- Keeps a servo motor's winding leads away from its turning brake, and holds the winding's socket and a temperature sensor. 20,000 a year; class F heat, 155 °C.
- Datum: rear face of the coil former, z = 0, on the shaft's axis; +z forward, y up.
- Former: bore 30.3, its wall 1.2 thick, with a 2.2 wide slit at 90°, all at z = 5; toward the rear face, draft widens bore and slit by 0.12 and thins the wall as much.
- Brake: parts 34 across turn at up to 6,000 rpm from z = -11.25 to -5.8, and 19 across on to z = -0.75. Behind z = -11.25 stands its fixed pole, 34 across.
- The brake's own socket reaches forward to z = -11.75, between x = -13.1 and -6.9, above y = 10. A feeler gauge must reach the brake's gap there.
- Winding socket: middle at x = -8.5, z = -6.25; foot at y = 19.2; two grooves 1.2 wide, 7.6 apart, their roofs at y = 20.
- Sensor stem: 2.8 across, at radius 20.8, 50°.
- Winding leads: 0.9 across; they run outside the guard, from the coil ends into the socket's front at z = -3.65, with no slack.
- The wound stator is dipped in resin with guard, socket and sensor in place; this bonds the guard to the former, and socket and sensor to the guard.

The leads must have no way to the brake, so the guard is a funnel from the former to the fixed pole, closed but for one notch. This lies 6.6 mm behind the socket's front, where the leads end, and they have no slack to reach it. Its sleeve is 35.4 mm inside, 0.7 mm clear of the turning parts, and laps the pole by 1.5 mm.

A spigot 2.5 mm long centres it in the former's bore. A tongue in the slit sets its angle, which matters because socket and sensor must both meet openings in the housing.

It is moulded in PPS-GF40, which stands the winding's heat and holds its size. Walls are 1.2 mm, but for the funnel's front end, which thickens to 1.85 mm at the seat. This comes of starting its inner cone at z = -0.5, which gives the spigot's root 1.2 mm. A cone from z = 0.8 would keep the funnel thinner, but leave only 0.5 mm at the root, a neck at which the spigot can fill badly or snap.

Rails, cradle and notch all run lengthwise, so the mould needs no slide. All have draft; the cradle's hollow, which would drag on the mould over its 8 mm if it were straight, has 0.5° and opens forward to 2.98 mm.

Two rails carry the socket by its grooves. An open cradle, hollowed to a diameter of 2.84 mm at its rear end, carries the sensor's stem. It takes in less than a third of the stem's thickness, so it is the resin that holds the stem, as it holds the socket on its rails and the guard in the former. At the rear edge a notch, 10 mm wide and 2.5 deep, makes room for the brake's socket and lets the gauge in.

CAD program (CadQuery, mm):

```python
"""Lead guard. Its spigot goes into the rear former, where a tongue clocks it in a needle slit; its sleeve laps over the brake's fixed pole."""

import math
import cadquery as cq

SHIELD_L = 27
SHEET, STACK_L = 0.5, 55
STACK_FRONT = -SHIELD_L
STACK_MIDDLE = STACK_FRONT - STACK_L / 2
DRAFT_OUT = 0.7
DRAFT_PIN = 2
CHANNEL = (-15, 10, 25)
SLIP = 0.04
SHOULDER_CUT = SHEET / 2  # what is ground from an end lamination at the nominal height
SHEETS = round((STACK_L + 2 * SHOULDER_CUT) / SHEET) - 2  # between the two end laminations
PILOT_SHEETS = 3
IRON_L = SHEET * (SHEETS + 2 + 2 * PILOT_SHEETS)
IRON_REAR = STACK_MIDDLE - IRON_L / 2
SLOTS = 9
SLOT_MOUTH = 2.2
TEETH = [70 + k * 360 / SLOTS for k in range(SLOTS)]
HALF_PITCH = 180 / SLOTS
FORMER_BORE = 30.3
FORMER_H = 9
FORMER_WALL = 1.2
GUARD_AT = IRON_REAR - FORMER_H
SENSOR_D = 2.8
SENSOR_RADIUS, SENSOR_ANGLE = 20.8, TEETH[0] - HALF_PITCH
GUARD_BORE, GUARD_WALL, GUARD_SPIGOT, GUARD_CONE, GUARD_L = 35.4, 1.2, 2.5, 4.8, 12.75
GUARD_NOTCH = (-13.6, -3.6, 2.5)  # for the brake's socket and a feeler gauge: from, to, depth
RAIL_PITCH, RAIL_TOP, RAIL_SET, CRADLE_W = 7.6, 20, 1, 4.4
WINDING_HEADER_AT, WINDING_HEADER_SIZE = (-0.5, 4), (5.2, 11.2)
POWER_STATION, POWER_ACROSS = -98.5, -12.5


def tan(angle):
    return math.tan(math.radians(angle))


def polar(radius, angle):
    return radius * math.cos(math.radians(angle)), radius * math.sin(math.radians(angle))


def rounded(corners):
    """A face through corners (x, y, radius)."""
    sketch = cq.Sketch().polygon([c[:2] for c in corners + corners[:1]])
    for x, y, radius in corners:
        if radius:
            sketch = sketch.reset().vertices(cq.selectors.NearestToPointSelector((x, y, 0))).fillet(radius)
    return sketch.reset()


def guard_room():
    """The guard's inside, which the brake turns in; z = 0 is its seat on the rear former.
    Its cone starts behind the seat, so that the spigot's root is as thick as the walls."""
    throat, r = FORMER_BORE / 2 - GUARD_WALL, GUARD_BORE / 2
    profile = rounded([(0, GUARD_SPIGOT, 0), (throat - 0.1, GUARD_SPIGOT, 0), (throat, -0.5, 1), (r, -GUARD_CONE, 1),
                       (r + (GUARD_L - GUARD_CONE) * tan(DRAFT_OUT), -GUARD_L, 0), (0, -GUARD_L, 0)])
    return cq.Workplane("XZ").placeSketch(profile).revolve(360, (0, 0, 0), (0, 1, 0))


def guard_notch():
    start, end, depth = GUARD_NOTCH
    return (
        cq.Workplane("XY", origin=(0, 0, -GUARD_L))
        .moveTo((start + end) / 2, CHANNEL[2] / 2)
        .rect(end - start, CHANNEL[2])
        .extrude(depth, taper=DRAFT_PIN)
    )


back = cq.Plane((0, 0, -GUARD_L))
spigot, r = FORMER_BORE / 2 - SLIP / 2, GUARD_BORE / 2 + GUARD_WALL
seat = FORMER_BORE / 2 + FORMER_WALL
rail_l = POWER_STATION + WINDING_HEADER_AT[0] + WINDING_HEADER_SIZE[0] / 2 - RAIL_SET - (GUARD_AT - GUARD_L)

profile = rounded([(0, GUARD_SPIGOT, 0), (spigot - 0.3, GUARD_SPIGOT, 0), (spigot, GUARD_SPIGOT - 0.3, 0), (spigot, 0, 0), (seat, 0, 0), (seat + 0.1, -0.8, 1), (r, 0.4 - GUARD_CONE, 2),
                   (r + (GUARD_L - GUARD_CONE) * tan(DRAFT_OUT), -GUARD_L, 0), (0, -GUARD_L, 0)])
guard = cq.Workplane("XZ").placeSketch(profile).revolve(360, (0, 0, 0), (0, 1, 0))

tongue = (
    cq.Workplane("XY")
    .placeSketch(cq.Sketch().rect(1.6, SLOT_MOUTH).vertices().fillet(0.3).reset())
    .extrude(GUARD_SPIGOT - 0.5, taper=DRAFT_PIN)
    .translate((FORMER_BORE / 2 + 0.2, 0, 0))
    .rotate((0, 0, 0), (0, 0, 1), TEETH[0] + HALF_PITCH)
)

# two rails for the winding's socket
rails = (
    cq.Workplane(back)
    .pushPoints([(POWER_ACROSS + WINDING_HEADER_AT[1] + side * RAIL_PITCH / 2, RAIL_TOP * 3 / 4) for side in (1, -1)])
    .rect(GUARD_WALL, RAIL_TOP / 2)
    .extrude(rail_l, taper=0.5)
)

# a cradle for the temperature sensor
cradle = (
    cq.Workplane(back)
    .moveTo(SENSOR_RADIUS - 0.6 - 3 / 2, 0)
    .rect(3, CRADLE_W)
    .extrude(GUARD_L - GUARD_CONE, taper=0.5)
    .rotate((0, 0, 0), (0, 0, 1), SENSOR_ANGLE)
)

# its hollow has draft too, and opens forward
hollow_r = (SENSOR_D + SLIP) / 2
hollow = cq.Solid.makeCone(hollow_r, hollow_r + GUARD_L * tan(0.5), GUARD_L, cq.Vector(*polar(SENSOR_RADIUS, SENSOR_ANGLE), -GUARD_L))

result = (
    guard.union(tongue)
    .union(rails)
    .union(cradle)
    .cut(cq.Workplane(obj=hollow))
    .cut(guard_room())
    .cut(guard_notch())
)
```
